Background: a vertical carriage plate is pushed and pulled by an air cylinder whose line runs behind it. A piece on the plate's back has to take that force.

- Datum: the plate's back face and the middle of its upper edge.
- The plate is 10 mm thick, with two counterbored M5 holes from the front, 12 mm either side of the middle and 12.5 below the upper edge.
- The cylinder ends in a floating joint with an M6 stud 12 mm long and a round shoulder of 16 mm. The shoulder sits level with the plate's upper edge, its axis 10 mm behind the back face.
- 245 N down, 206 N up; brief peaks estimated at 900 N.
- Free room: 28 mm to each side of the middle, and 34 mm back to the column.
- Quantity: 150 a year, for dry indoor use.

The force acts 10 mm behind the plate, so at the 900 N peak it tips the piece with 9 N m, in either direction. A block 25 mm high has the two M5 screws at its mid-height. They then have the same 12.5 mm lever for push and pull, and take 9,000 / 12.5 = 720 N between them, or 360 N each.

The block is 36 wide and 20 deep. The depth centres the joint's 16 mm shoulder with at least 2 mm of face around it, and leaves 14 mm to the column. The M6 thread is 14 mm deep, so the 12 mm stud doesn't bottom before its shoulder seats. The M5 threads run right through and pass 6.5 mm from the M6.

It is a sawn piece of 6061-T6, milled square and tapped from two sides. At this force, steel would only add moving mass.

The model, in build123d:

```python
"""Drive block."""

from build123d import *

UP = Vector(0, 0, 1)
FRONT, BACK = Vector(0, -1, 0), Vector(0, 1, 0)
RIGHT = Vector(1, 0, 0)
SIDES = (-1, 1)
HANGING = (Align.CENTER, Align.CENTER, Align.MAX)
PITCH = {3: 0.5, 4: 0.7, 5: 0.8, 6: 1, 8: 1.25}
plate = 10
block_h = 24
carriage_back = -block_h - plate
drive_block_w, drive_block_d, drive_block_h, drive_screw_x = 36, 20, 25, 12
cylinder_y = -24


def facing(point, out):
    """A place whose z axis points the way `out`."""
    return Plane(origin=point, x_dir=BACK if abs(Vector(out).X) > 0.5 else RIGHT, z_dir=out).location


def drill(points, out, diameter, depth):
    """Plain holes in a face that looks the way `out`."""
    with Locations(*[facing(p, out) for p in points]):
        Cylinder(diameter / 2, depth, align=HANGING, mode=Mode.SUBTRACT)


def tap(points, out, size, depth):
    """Blind threads, drilled three pitches deeper."""
    drill(points, out, size, depth)
    drill(points, out, size - PITCH[size], depth + 3 * PITCH[size])


def block(x, y, z, mode=Mode.ADD):
    """A box between the limits given on each axis."""
    with Locations((min(x), min(y), min(z))):
        Box(abs(x[1] - x[0]), abs(y[1] - y[0]), abs(z[1] - z[0]), align=Align.MIN, mode=mode)


def both(half):
    return [-half, half]


with BuildPart() as part:
    block(both(drive_block_w / 2), (0, drive_block_d), (-drive_block_h, 0))
    drill([(s * drive_screw_x, 0, -drive_block_h / 2) for s in SIDES], FRONT, 5, drive_block_d)
    tap([(0, cylinder_y - carriage_back, 0)], UP, 6, 14)

result = part.part
```
